Two copper charging pads in the nose of a robot must be held and kept apart electrically; they carry 40 A at up to 29.4 V. The datum is the point midway between them, on the face of the earthed steel bracket behind. The pads are centred 25 mm above and below it. Each is 28 x 20 mm and 10 mm thick, with an 8 mm shank at the back for its cable, and its face must stand 20 mm ahead of the bracket. The dock presses each with 40 N.

The bracket is 100 mm wide, reaches 50 mm down and 54 mm up, and has M4 threads 24 mm to either side. Behind each pad, and centred on it, is a 32 mm hole that keeps the shank's end and the cable's terminal clear of the steel. A 3 mm plastic cover lies ahead, its inner face 16 mm from the bracket. It is screwed on by four M3 screws, 28 mm to the side and 25 mm up and down. 400 a year.

The space between bracket and cover fixes the thickness at 16 mm, and the block then backs the cover where it is screwed. Acetal insulates, takes up little water and mills cleanly. At 400 a year a mould isn't worth its cost.

Each pad sits in a pocket 6 mm deep with 0.1 mm of play all round, so its face stands 4 mm ahead of the block, which is the 20 mm asked. The pocket's floor, 10 mm thick, takes the dock's 40 N, and its walls stop the pad turning when the cable is screwed on. An 8.2 mm hole lets the shank through. Nearly 30 mm of plastic lies between the pockets.

The M4 screws go into counterbores 5 mm deep, so their 4 mm heads lie 1 mm under the surface, more than 15 mm from the nearest pocket. The cover's four M3 screws thread straight into the block. Its outline, 74 x 86 mm with rounded corners, stays inside the bracket's.

The model, in OpenSCAD:

```openscad
// Pad block. The origin is midway between the pads on the block's front face, 16 mm ahead of the bracket's face; z points forward, away from the bracket.

$fn = 96;

WALL = 3;
PAD_FLOOR_X = -428;
PAD_PITCH = 50;
PAD_SIZE = [28, 20];
PAD_SCREW_Y = 28;
NOSE_BRACKET_X = -409;
BLOCK_SCREW_Y = 24;
CLEAR_M4 = 4.5;
PAD_BLOCK_T = NOSE_BRACKET_X - PAD_FLOOR_X - WALL;
PAD_SEAT = 6;
SHANK_D = 8;
PAD_POCKET = [PAD_SIZE[0] + 0.2, PAD_SIZE[1] + 0.2, 3.1];  // width, height, corner radius
BLOCK_COUNTERBORE = [8, 5];  // diameter, depth
eps = 0.01;

module rounded_rectangle(width, height, r) {
    offset(r = r)
        square([width - 2 * r, height - 2 * r], center = true);
}

// A hole from the front face through the whole block
module through_hole(r) {
    translate([0, 0, -PAD_BLOCK_T - eps])
        cylinder(r = r, h = PAD_BLOCK_T + 2 * eps);
}

difference() {
    translate([0, 0, -PAD_BLOCK_T])
        linear_extrude(height = PAD_BLOCK_T)
            rounded_rectangle(74, 86, 8);

    for (y = [-PAD_PITCH / 2, PAD_PITCH / 2]) {
        translate([0, y, -PAD_SEAT])
            linear_extrude(height = PAD_SEAT + eps)
                rounded_rectangle(PAD_POCKET[0], PAD_POCKET[1], PAD_POCKET[2]);
        translate([0, y, 0])
            through_hole(SHANK_D / 2 + 0.1);
        for (x = [-PAD_SCREW_Y, PAD_SCREW_Y])
            translate([x, y, 0])
                through_hole(1.5);
    }

    for (x = [-BLOCK_SCREW_Y, BLOCK_SCREW_Y])
        translate([x, 0, 0]) {
            through_hole(CLEAR_M4 / 2);
            translate([0, 0, -BLOCK_COUNTERBORE[1]])
                cylinder(d = BLOCK_COUNTERBORE[0], h = BLOCK_COUNTERBORE[1] + eps);
        }
}
```
